One shaft across a camera head links a driven tooth sector in the middle to an arm at each end. The arms carry a 2 kg camera. The sector passes 1.03 N m to the shaft, half to each arm, over 45° at 3°/s.

Distances are from the head's mid-plane, in mm. Plain bushes run from 12.2 to 19.2 on each side; once pressed in, their bores close from 10 to about 9.93. The shaft goes in from the left before the bushes do, through their 11.91 mm seats. The sector's hub fills the space between the bushes. The arms' hubs start at 19.3, and an M3 screw reaches 5 mm into each shaft end. All three hubs are moulded, with 0.6° of draft in their bores: the sector's is widest at the left, the arms' at their inner ends.

The fitted shaft rises with its drive through an opening 55.2 wide. Indoors, 20,000 a year.

Plastic hubs have to take the torque, so pressure on them decides the keying. Flats spread it better than a cross pin would.

The middle seat is 11.8 mm across with flats 10.5 mm apart, as large as the 11.91 mm holes let through. Over 24.1 mm it presses the sector with about 9 MPa. At each end, flats 6 mm apart and 7.9 mm long press the arms with about 6.5 MPa. All the seats taper by 0.6° to match the hubs' draft, so they bear along their whole length.

The journals are 9.85 mm, which leaves about 0.08 mm of play in the closed bushes. Overall length is 54.4 mm, 0.4 mm clear at each end of the opening.

Aluminium 6061-T6 is ample: across the 6 mm flats, half the torque gives about 520 N mm / (0.23 × 9.2 × 6²) mm³ = 7 MPa. The shaft is turned from bar and tapped M3, 7 mm deep, at both ends; the flats are then milled.

CAD program (CadQuery, mm):

```python
"""Tilt shaft. Along z from its middle; two long flats key the sector, and two at each end the arms."""

import cadquery as cq

RIB_DRAFT = 0.6
LEAD_IN = 0.3
M3 = 3
M3_PITCH = 0.5
ARM_Y = 40
ARM_HUB_Y = 19.3
ARM_WELL_H = 11
ARM_FLOOR = 1.8
SECTOR_HUB_Y = 12.05
SHAFT_D, SHAFT_PLAY, SHAFT_FLATS = 10, 0.15, 6  # half of the play goes as the bushes close in their tight seats
SHAFT_SEAT_D, SHAFT_SEAT_FLATS = 11.8, 10.5  # at its left end
SHAFT_THREAD_L, SHAFT_DRILL_L = 7, 9
SHAFT_END_Y = ARM_Y - ARM_WELL_H - ARM_FLOOR


def taper_key(d, flats, z_from, z_to):
    """Two flats, which face along x, on a seat that narrows toward z_to by a bore's draft: a moulded hub bears on it all along."""
    two_flats = cq.Sketch().circle(d / 2).rect(flats, 2 * d, mode="i")
    return (
        cq.Workplane("XY", origin=(0, 0, z_from))
        .placeSketch(two_flats)
        .extrude(z_to - z_from, taper=RIB_DRAFT)
    )


journal = SHAFT_D - SHAFT_PLAY
# the seat narrows toward -z
seat = taper_key(SHAFT_SEAT_D, SHAFT_SEAT_FLATS, -SECTOR_HUB_Y, SECTOR_HUB_Y).rotate((0, 0, 0), (1, 0, 0), 180)
end = (
    taper_key(journal, SHAFT_FLATS, ARM_HUB_Y, SHAFT_END_Y)
    .faces(">Z")
    .edges(">Y or <Y")
    .chamfer(LEAD_IN)
)

shaft = (
    cq.Workplane("XY")
    .cylinder(2 * ARM_HUB_Y, journal / 2)
    .union(seat)
    .union(end)
    .union(end.rotate((0, 0, 0), (1, 0, 0), 180))
)
for side in (">Z", "<Z"):
    shaft = (
        shaft.faces(side)
        .workplane(origin=(0, 0, 0))
        .cboreHole(M3 - M3_PITCH, M3, SHAFT_THREAD_L, SHAFT_DRILL_L)
    )

result = shaft
```
